A holding brake needs a fixed plate for its friction disc to be pressed against. Heights are from the friction face. The lining covers 73 to 87 mm in diameter and presses with 720 N; if it slips, the plate takes 13 N m.

Three tubular posts, 7 mm outside with a 4.2 mm bore, meet the friction face on a 95 mm circle, and M4 threads lie behind them. Midway between the posts, on a 97 mm circle, three M4 screws with 7 mm heads fix the whole brake, and they go in past this plate after it is fitted. A toothed hub 46 mm across turns inside. A circuit ring lies 8.4 mm away on the far side, with soldered wire ends that stand 1 mm out of it, and the housing's wall is at 113 mm. Between that wall and the plate's rim pass three insulated motor leads, 2.1 mm thick, with their middles 54.3 mm from the axis. The motor line needs 30,000 a year.

The plate has to be flat and cheap, so it is blanked from S235 plate, drilled, and ground on both faces to 3.8 mm. That leaves 4.6 mm to the circuit ring. Raised cap heads, 4 mm high, would hit the soldered ends, so the three M4 screws are countersunk. Their 9 mm countersinks are 2.2 mm deep and leave only 0.5 mm to the 105 mm rim, since the posts must stand outside the lining.

The 54 mm bore clears the hub's teeth by 4 mm a side and leaves steel under the whole lining. Three notches, 9 mm wide and open at the rim, let the fixing screws and their key through. They stop at a radius of 43.5 mm, where the lining ends; only their broken edges reach 0.2 mm under it.

The rim can't grow, as it clears the motor leads by only 54.3 - 1.05 - 52.5 = 0.75 mm. Sharp edges so close could cut the leads' insulation, so the edges of rim and notches are broken by 0.2 mm on both faces, after grinding. The break is no larger, as it narrows the 0.5 mm beside the countersinks to 0.3 mm.

Slip loads each post's joint with 13 / 3 / 0.0475 = 91 N, which the clamped screws carry.

CAD program (CadQuery, mm):

```python
"""End plate. z = 0 is the countersunk face; the friction face is at z = 3.8."""

import math
import cadquery as cq

LEAD = 0.5  # the rim's radius is this much less than the brake's
CLEAR = {3: 3.4, 4: 4.5, 6: 6.6}  # clearance holes
BRAKE_D = 106
END_PLATE_T = 3.8
END_PLATE_BORE = 54
RIM_BREAK = 0.2  # on the edges of rim and notches, which could cut the motor leads; cut after grinding
BRAKE_PCD = 97
SPACER_PCD = 95
HEAD_NOTCH_W = 9
SPACER_ANGLES = (45, 165, 285)
FIXING_ANGLES = (105, 225, 345)


def polar(radius, angle):
    return radius * math.cos(math.radians(angle)), radius * math.sin(math.radians(angle))


def notched_disc(notches, thickness):
    """The brake's round with open notches: (angles, pitch circle, width)."""
    disc = cq.Workplane("XY").circle(BRAKE_D / 2 - LEAD).extrude(thickness)
    for angles, pcd, wide in notches:
        disc = (
            disc.polarArray(pcd / 2 + wide, angles[0], 360, len(angles))
            .slot2D(3 * wide, wide)
            .cutBlind(thickness)
        )
    return (
        disc.edges("|Z")
        .filter(lambda e: math.hypot(e.Center().x, e.Center().y) > BRAKE_D / 2 - 2 * LEAD and abs(e.Center().y) > 0.01)
        .fillet(1.5)
    )


HEAD_NOTCHES = (FIXING_ANGLES, BRAKE_PCD - 1, HEAD_NOTCH_W)

# seen from below: x stays, y is reversed
underside = cq.Workplane(cq.Plane(origin=(0, 0, 0), xDir=(1, 0, 0), normal=(0, 0, -1)))

result = (
    notched_disc([HEAD_NOTCHES], END_PLATE_T)
    .faces("|Z")
    .edges()
    .chamfer(RIM_BREAK)
    .copyWorkplane(underside)
    .pushPoints([(0, 0)])
    .hole(END_PLATE_BORE)
    .pushPoints([polar(SPACER_PCD / 2, -a) for a in SPACER_ANGLES])
    .cskHole(CLEAR[4], 2.24 * 4, 90)  # ISO 10642
)
```
